A stamping die needs 40 sprung pins, in two rows, to carry steel strip from station to station. Heights are from the die face.

- **Strip:** 0.4 mm thick, its edge 3 mm from the pin's axis. The pin guides that edge and carries the strip 4 mm up, over bending ribs 3.2 mm high.
- **Die plate:** 25 mm thick, with an 8.04 mm hole for the pin. The pin must not jump out upwards.
- **Below the plate:** a bore of at least 10.2 mm. A spring, 9.5 mm outside, 70 mm free and 1 N/mm, stands on a plug at −87 mm.
- **Stripper above:** it comes down on the strip 120 times a minute. A recess 9.5 mm wide and 5.5 mm deep pushes the pin down. The strip must then lie flat on the die without being nipped.

There is oil mist and metal dust. We need 480 a year.

The pin has to carry the strip by its edge and then let it lie flat, so it gets a groove all round and works in any rotation. It is turned from O1, hardened and ground, because it slides at every stroke.

The 8 mm body has 0.02 mm play a side. A 10 × 4 mm head stops under the die plate and leaves the spring 58 mm, so it pushes with (70 − 58) × 1 = 12 N.

The groove starts 4 mm above the die face. Its 5.6 mm root stands 0.2 mm from the strip's edge, and the 8 mm body reaches 1 mm over the strip. Lead-ins of 0.7 mm guide a new strip in.

The top stands 10 mm out, so the 5.5 mm recess pushes the pin down by about 4.5 mm. The groove's floor is then some 0.5 mm under the die face. With 0.4 mm of strip that takes 0.9 mm; the groove is 1.5 mm high, so nothing nips.

The part in CadQuery (millimetres):

```python
"""Guide lifter, upright. z = 0 is the underside of the die plate, where the head stops; the die face is at z = 25."""

import cadquery as cq

LIFT = 4
DIE_T = 25
LIFTER_D, LIFTER_OUT, GROOVE_D, GROOVE_W, GROOVE_LEAD = 8, 10, 5.6, 1.5, 0.7
LIFTER_HEAD_D = 10
LIFTER_HEAD_H = 4


def turned_part(profile):
    """Revolves a profile of (diameter, z) corners about z."""
    points = [(d / 2, z) for d, z in profile]
    return cq.Workplane("XZ").polyline(points).close().revolve(360, (0, 0), (0, 1))


low, high, lip_d, top = DIE_T + LIFT, DIE_T + LIFT + GROOVE_W, LIFTER_D - 2 * GROOVE_LEAD, DIE_T + LIFTER_OUT
result = turned_part([(0, -LIFTER_HEAD_H), (LIFTER_HEAD_D, -LIFTER_HEAD_H), (LIFTER_HEAD_D, 0), (LIFTER_D, 0),
                      (LIFTER_D, low - GROOVE_LEAD), (lip_d, low), (GROOVE_D, low), (GROOVE_D, high), (lip_d, high), (LIFTER_D, high + GROOVE_LEAD),
                      (LIFTER_D, top - 0.5), (LIFTER_D - 1, top), (0, top)])
```
